A saw motor hangs under a flat cradle plate that tilts through 90° on two side supports, and this part is the support at the free bearing end, 60 a year. With the tilt axis and this part's inner face as datum, the plate's underside is 52 mm above the axis and 236 mm long, centred on it, and a fixed cheek stands 27 mm outboard of the inner face. A stub shaft comes in from the inner side, with a 45 mm spigot and a 102 mm flange whose six M10 screws lie on an 80 mm circle and reach 15 mm past the face; it brings about 1 kN, in spray, and must line up with the driven support opposite.

The load is small but alignment matters, so I want a flat, stiff plate that can be machined after welding. I laser-cut it from 20 mm S235. That leaves 7 mm to the cheek and holds the full 15 mm of M10 thread.

The root is 230 mm wide, nearly the whole length of the cradle plate. The long weld keeps the ear square to the plate, but a plain edge would leave it no room: inside, the shaft's flange comes within 1 mm of the plate, and outside, the ear is flush with the plate's end. So the root's outer edge has a 6 mm bevel at 45°, for a weld along its whole length, ground flush: to pass the spigot on the driven side, the cradle goes in 6 mm nearer the cheek, with 1 mm to spare. A fillet inside, of 6 mm at most, stops 30 mm from the middle on each side, clear of the flange. From there the sides taper to a 54 mm radius round the axis, which leaves 9 mm of metal outside the screw threads.

Welding moves the ear, so the 45 mm bore isn't finished in the blank. It is bored in the welded cradle, in line with the opposite support and square to this ear's inner face. That face carries the shaft's flange, and the rest of the cradle is machined from it. The bore goes right through, so the shaft can pass to its bearing. It has a 0.5 mm lead-in on the outer side. The inner edge, where the shaft enters, has the same 0.5 mm chamfer, or the corner under the flange could hold it off the face. The cradle is painted as one piece.

The part in CadQuery (millimetres):

```python
"""Bearing ear, in the machine's coordinates: the tilt axis runs along x at y = 2050, z = 990; the inner face is at x = -140, and outboard is -x."""

import math
import cadquery as cq

A_AXIS = (2050, 990)
EAR_X, EAR_PILOT, CRADLE_Z = (140, 160), 45, (1042, 1067)
ROOT_BEVEL = 6  # at 45 degrees, for the outer weld, which is ground flush


def lug(centre, radius, half_width, root):
    """A round nose whose flanks run to the root's corners."""
    y, z = centre
    rise = root - z
    turn = math.atan2(rise, half_width) - math.acos(radius / math.hypot(half_width, rise))
    dy, dz = radius * math.cos(turn), radius * math.sin(turn)
    return (
        cq.Workplane("YZ", origin=(-EAR_X[1], 0, 0))
        .moveTo(y - half_width, root)
        .lineTo(y - dy, z + dz)
        .threePointArc((y, z - radius), (y + dy, z + dz))
        .lineTo(y + half_width, root)
        .close()
        .extrude(EAR_X[1] - EAR_X[0])
    )


ear = lug(A_AXIS, 54, 115, CRADLE_Z[0])
ear = ear.faces("<X").edges(">Z").chamfer(ROOT_BEVEL)

# the shaft's bore, with a 0.5 chamfer at both ends
ear = ear.faces(">X").workplane(origin=(-EAR_X[0], *A_AXIS)).hole(EAR_PILOT)
ear = ear.edges(cq.selectors.RadiusNthSelector(0)).chamfer(0.5)

# trunnion screws, tapped through
ear = (
    ear.faces(">X")
    .workplane(origin=(-EAR_X[0], *A_AXIS))
    .polarArray(80 / 2, 0, 360, 6)
    .hole(10)
)

result = ear
```
